In a stator made of twelve separate poles, each slot has a bare corner where two yokes meet. The coil on either side must be insulated from it.

- The two yoke faces are 9.1 mm wide and turn by 30° at the joint. The steel is 60 mm long.
- Each coil sits on a plastic former whose flange stops 0.7 mm short of the joint. Behind the flange, 0.25 mm is free.
- The winding is fed from a 560 V link, and the steel is earthed.
- The piece is slid in from the end after the ring has closed. Resin then fills the slot under vacuum.
- It has to live beside a class H winding.
- 60,000 a year.

Only a thin sheet fits the 0.25 mm behind the flanges. Aramid card 0.2 mm thick does, stands the heat and soaks up resin. It is cut on a steel-rule die and creased hot, which is cheap for so simple a shape.

The strip is folded by 30° along its middle, with a small radius at the crease, so that it lies on both yoke faces. Each leg is 7 mm wide. Of that, 0.7 mm covers the bare steel and over 6 mm is tucked behind the flange. Any path from coil to yoke must go round that hidden edge or, at the ends of the slot, over the 4 mm by which the liner stands past the steel. The flanges keep the liner in place until the resin sets.

Its length is 68 mm, so it stands 4 mm past the steel at either end, where the wires turn and the sharp edge of the stack would otherwise lie open.

The model, in CadQuery:

```python
"""Slot liner. One leg lies on z = 0, and the other is folded up to lie on the next pole."""

import math
import cadquery as cq


def polar(radius, angle):
    return radius * math.cos(math.radians(angle)), radius * math.sin(math.radians(angle))


def slope(length, angle):
    return length * math.tan(math.radians(angle))


POLES = 12
LINER_T, LINER_LEG, LINER_L, LINER_R = 0.2, 7, 68, 1  # it covers the yoke's joint, and is tucked behind both bobbins

fold = 360 / POLES
(x, z), (dx, dz) = polar(LINER_LEG, fold), polar(LINER_T, fold + 90)
inner = -slope(LINER_T, fold / 2)

liner = (
    cq.Workplane("XZ", origin=(0, LINER_L / 2, 0))
    .polyline([(-LINER_LEG, 0), (0, 0), (x, z), (x + dx, z + dz), (inner, LINER_T), (-LINER_LEG, LINER_T)])
    .close()
    .extrude(LINER_L)
    .edges(cq.selectors.NearestToPointSelector((0, 0, 0)))
    .fillet(LINER_R + LINER_T)
    .edges(cq.selectors.NearestToPointSelector((inner, 0, LINER_T)))
    .fillet(LINER_R)
)

result = liner
```
